On one shaft of a gear reducer, a gear and a ball bearing must keep a fixed distance. Design the piece between them.

- The shaft is 35 in diameter there and turns with the piece at about 80 rpm, in oil.
- The gear's hub ends 36 from the bearing. Its face is 58 across, with a 40 bore chamfered to 42. A keyway 12 wide runs out through that face and reaches 23.3 from the axis.
- The bearing is 35 x 72 x 17. Its inner ring has 1.1 corners and is 46.8 across at the outside; beyond that lie the cage and balls.
- The gears are spur, so there is no steady thrust. Pressing the bearing on may push with 5 kN.
- One per reducer, 60 a year.

The two end faces leave a narrow band for the outside diameter. It must be well over 42 to bear on the gear's hub, and under 46.8 to stay off the bearing's cage. I take 46. The ring on the hub is then 2 wide, with an area of 276 mm². The keyway cuts 24 mm² out of it, and 5 kN presses the other 252 mm² with 20 MPa.

The bore is 35.2, so it slides over the ground seat without scoring it. The length is 36, faced square at both ends, since a leaning face would tilt the bearing's ring. Chamfers of 0.5 at the bore's mouths keep burrs off the shaft.

It is turned from C45 bar. Nothing rubs on it, so it needs no hardening.

The model, in FreeCAD:

```python
"""Third spacer."""

import FreeCAD as App
import Part
from FreeCAD import Vector

THIRD_BEARING = (35, 72, 17)
ROOM = 66
THIRD_GEAR = dict(bore=40, hub=60, hub_z=(-12, 30), rim_z=(-4, 24))
THIRD_SPACER = (THIRD_BEARING[0] + 0.2, 46, ROOM - THIRD_GEAR["hub_z"][1])

SPACER_CHAMFER = 0.5


def spacer(bore, d, length):
    p = Part.makeCylinder(d / 2, length).cut(
        Part.makeCylinder(bore / 2, length + 2, Vector(0, 0, -1))
    )
    mouths = [
        e for e in p.Edges
        if isinstance(e.Curve, Part.Circle) and abs(e.Curve.Radius - bore / 2) < 1e-6
    ]
    return p.makeChamfer(SPACER_CHAMFER, mouths)


result = spacer(*THIRD_SPACER)
Part.show(result)
```
